- Left wall of a 137 kg tracked mower; carries the track beam, drive and deck lift. 600 a year, outdoors.
- Datum: x rearward, z up from ground, mm.
- Crank pins, 12 mm: (-277,302), (23,302). Actuator pin, 8 mm: (-76,350).
- Gearmotor bosses: 100 mm at (200,278), 108 mm at (200,345). M8 screws: (142,300), (258,300), (160,228), (240,228).
- Hood edge: (-400,423) to (-21,549), curved at 720 mm radius between straights that meet at (-228,537). M6 screws: (-385,313), (-385,394), (-333,447), (-195,505), (-45,532).
- Rear box: from x 337, z 320 to 549. Air filter at (404,428), M4 on an 82.5 mm square; 22 mm socket at (413,511), two M4 41 mm apart.
- Inside: 30 mm rail at z 302; cross tubes at (-353,302), (345,160). Outside: beam shelf, top at z 143.
- 7 mm tie point at (50,537); 15 mm lashing point at (-322,288).
- Loads: 122 N m from the beam, 90 N m from the drive.

Nearly everything on this side bolts, pins or welds to one wall, so I make it one sheet and let the laser place the holes together. It is 3 mm S235, which welds easily, powder coated with the chassis.

The two gearmotor bosses overlap, so their clearance circles of 101 and 110 mm merge into one opening, with four 9 mm screw holes round it. Pin holes are 0.2 mm over size. Four windows take out weight between the loaded places, and short slots let the front tube and rail be welded from outside too.

Between hood and rear box the top edge is free, from x -18 to 334. There I fold a 20 mm flange inward to stiffen it, with a relief slot at each end so that the bend doesn't tear. The 7 mm tie hole ends only 2.5 mm below the bend and would pull out of round in folding, so it is drilled afterwards.

The model, in CadQuery:

```python
"""Left side plate."""

from math import acos, atan2, cos, dist, sin, tan
import cadquery as cq

SIDES = -1, 1
CLEAR = {3: 3.4, 4: 4.5, 5: 5.5, 6: 6.6, 8: 9, 10: 11, 12: 13}  # clearance holes
SIDE_T = 3
NOSE_X = -400
BROW_Z = 423
TOP_Z = 549
HOOD_END_X, HOOD_R, HOOD_KNEE = -21, 720, (-228, 537)
HOOD_LINE = [(NOSE_X, BROW_Z), HOOD_KNEE, (HOOD_END_X, TOP_Z)]
HOOD_SCREW_IN = 15
HOOD_SCREWS_Z, HOOD_SCREWS_ALONG = (313, 394), (70, 223, 379)
TOP_FLANGE, SIDE_FOOT_Z = 20, 130
BOX_X = 337
TAIL_X = 450
TAIL_Z = 545
SIDE_OUTLINE = [(NOSE_X, BROW_Z), (NOSE_X, 266, 35), (-196, 266, 45), (-196, 178, 42), (-305, 150, 8), (-305, SIDE_FOOT_Z, 4),
                (367, SIDE_FOOT_Z, 4), (367, 262, 80), (432, 314, 60), (467.5, 317, 4), (TAIL_X, TAIL_Z, 2), (BOX_X, TOP_Z),
                (HOOD_END_X, TOP_Z), (*HOOD_KNEE, HOOD_R)]
FRONT_WINDOW = [(-367, 408, 12), (-252, 478, 640), (-114, 505, 8), (-104, 479, 20), (-72, 473, 6), (-72, 361, 3), (-86, 359, 8),
                (-86, 341, 8), (-66, 339, 8), (-66, 319, 9), (-332, 319, 6), (-338, 346, 20), (-367, 355, 6)]
MIDDLE_WINDOW = [(-31, 508, 16), (0, 514, 6), (5, 526, 3), (93, 526, 3),
                 (143, 420, 20), (108, 374, 10), (48, 422, 170), (-31, 432, 6)]
LOW_WINDOW = [(-31, 388, 10), (35, 380, 120), (118, 319, 3), (-12, 319, 3), (-18, 328, 5), (-31, 329, 4)]
REAR_WINDOW = [(170, 514, 20), (314, 514, 10), (324, 391, 22), (192, 457, 20)]
WELD_SLOT_L, WELD_SLOTS = 18, [(-346, 315.5, 0), (-366.5, 303, 90), (-43, 315.5, 0)]  # slot welds to the cross tube and the rail
LASHING_HOLE, LASHING_D, TIE_HOLE, TIE_HOLE_D = (-322, 288), 15, (50, 537), 7
RAIL_Z = 302
DRIVE_X, DRIVE_Z = 200, 278
MOTOR_OFFSET = 67
MOTOR_BOSS_R = 54
GEAR_BOSS_R = 50
GEARBOX_SCREWS = [(-58, 22), (58, 22), (-40, -50), (40, -50)]
PIVOT_X, PIVOT_SPAN, PIVOT_D = -277, 300, 12
TAIL_PIN = (-76, 350)
TAIL_PIN_D = 8
VENT_AT = (404, 428)
FILTER = 96
FILTER_HOLES = 82.5
SOCKET_AT = (413, 511)
SOCKET_D = 22
SOCKET_HOLES = 41


def outline(work, corners):
    """A closed wire on the workplane through corners (u, v) or (u, v, radius)."""
    points, spans = [cq.Vector(*c[:2]) for c in corners], []
    for k, (corner, p) in enumerate(zip(corners, points)):
        a, b = (points[k - 1] - p).normalized(), (points[(k + 1) % len(points)] - p).normalized()
        r, half = corner[2] if len(corner) > 2 else 0, acos(max(a.dot(b), -1)) / 2
        spans.append((p + a * (r / tan(half)), p + (a + b).normalized() * (r / sin(half) - r), p + b * (r / tan(half))) if r else (p,))
    end = spans[-1][-1]
    work = work.moveTo(end.x, end.y)
    for span in spans:
        if (span[0] - end).Length > 1e-6:
            work = work.lineTo(span[0].x, span[0].y)
        if len(span) == 3:
            work = work.threePointArc((span[1].x, span[1].y), (span[2].x, span[2].y))
        end = span[-1]
    return work.close()


def hood_screw(s):
    """Place of a screw under the hood's bend, s from the brow along the outer face."""
    brow, knee, end = HOOD_LINE
    rise = atan2(knee[1] - brow[1], knee[0] - brow[0])
    turn = rise - atan2(end[1] - knee[1], end[0] - knee[0])
    straight = dist(brow, knee) - HOOD_R * tan(turn / 2)
    centre_x = brow[0] + straight * cos(rise) + HOOD_R * sin(rise)
    centre_z = brow[1] + straight * sin(rise) - HOOD_R * cos(rise)
    way, r = rise - (s - straight) / HOOD_R, HOOD_R - HOOD_SCREW_IN
    return centre_x - r * sin(way), centre_z + r * cos(way)


HOOD_SCREWS = [(NOSE_X + HOOD_SCREW_IN, z) for z in HOOD_SCREWS_Z] + [hood_screw(s) for s in HOOD_SCREWS_ALONG]
PIVOTS = [(PIVOT_X, RAIL_Z), (PIVOT_X + PIVOT_SPAN, RAIL_Z)]

flange_from, flange_to, bend_z = HOOD_END_X + SIDE_T, BOX_X - SIDE_T, TOP_Z - 2 * SIDE_T

plate = outline(cq.Workplane("XZ", origin=(0, SIDE_T / 2, 0)), SIDE_OUTLINE).extrude(SIDE_T)
for window in (FRONT_WINDOW, MIDDLE_WINDOW, LOW_WINDOW, REAR_WINDOW):
    plate = outline(plate, window).cutBlind(SIDE_T)

plate = (
    plate.moveTo((flange_from + flange_to) / 2, bend_z + 1.5 * SIDE_T)
    .rect(flange_to - flange_from, 3 * SIDE_T)
    .cutBlind(SIDE_T)
    # bend reliefs
    .pushPoints([(flange_from - SIDE_T / 2, TOP_Z), (flange_to + SIDE_T / 2, TOP_Z)])
    .slot2D(6.5 * SIDE_T, SIDE_T, 90)
    .cutBlind(SIDE_T)
)

holes = [(HOOD_SCREWS, CLEAR[6]), (PIVOTS, PIVOT_D + 0.2), ([TAIL_PIN], TAIL_PIN_D + 0.2), ([LASHING_HOLE], LASHING_D),
         ([(DRIVE_X, DRIVE_Z)], 2 * GEAR_BOSS_R + 1), ([(DRIVE_X, DRIVE_Z + MOTOR_OFFSET)], 2 * MOTOR_BOSS_R + 2),
         ([(DRIVE_X + u, DRIVE_Z + v) for u, v in GEARBOX_SCREWS], CLEAR[8]),
         ([(VENT_AT[0] + a * FILTER_HOLES / 2, VENT_AT[1] + b * FILTER_HOLES / 2) for a in SIDES for b in SIDES], CLEAR[4]),
         ([SOCKET_AT], SOCKET_D + 0.5),
         ([(SOCKET_AT[0] + a * SOCKET_HOLES / 2, SOCKET_AT[1]) for a in SIDES], CLEAR[4]),
         ([TIE_HOLE], TIE_HOLE_D)]
for places, d in holes:
    plate = plate.pushPoints(places).circle(d / 2).cutBlind(SIDE_T)

for x, z, angle in WELD_SLOTS:
    size = (SIDE_T, WELD_SLOT_L) if angle == 90 else (WELD_SLOT_L, SIDE_T)
    plate = plate.moveTo(x, z).rect(*size).cutBlind(SIDE_T)

vent = cq.Sketch().rect(FILTER - 24, FILTER - 24).vertices().fillet(10)
plate = plate.pushPoints([VENT_AT]).placeSketch(vent).cutBlind(SIDE_T)

flange = outline(
    cq.Workplane("YZ", origin=(flange_from, 0, 0)),
    [(-SIDE_T / 2, bend_z - 0.5), (-SIDE_T / 2, TOP_Z, 2 * SIDE_T), (TOP_FLANGE - SIDE_T / 2, TOP_Z),
     (TOP_FLANGE - SIDE_T / 2, TOP_Z - SIDE_T), (SIDE_T / 2, TOP_Z - SIDE_T, SIDE_T), (SIDE_T / 2, bend_z - 0.5)],
).extrude(flange_to - flange_from)

result = plate.union(flange)
```
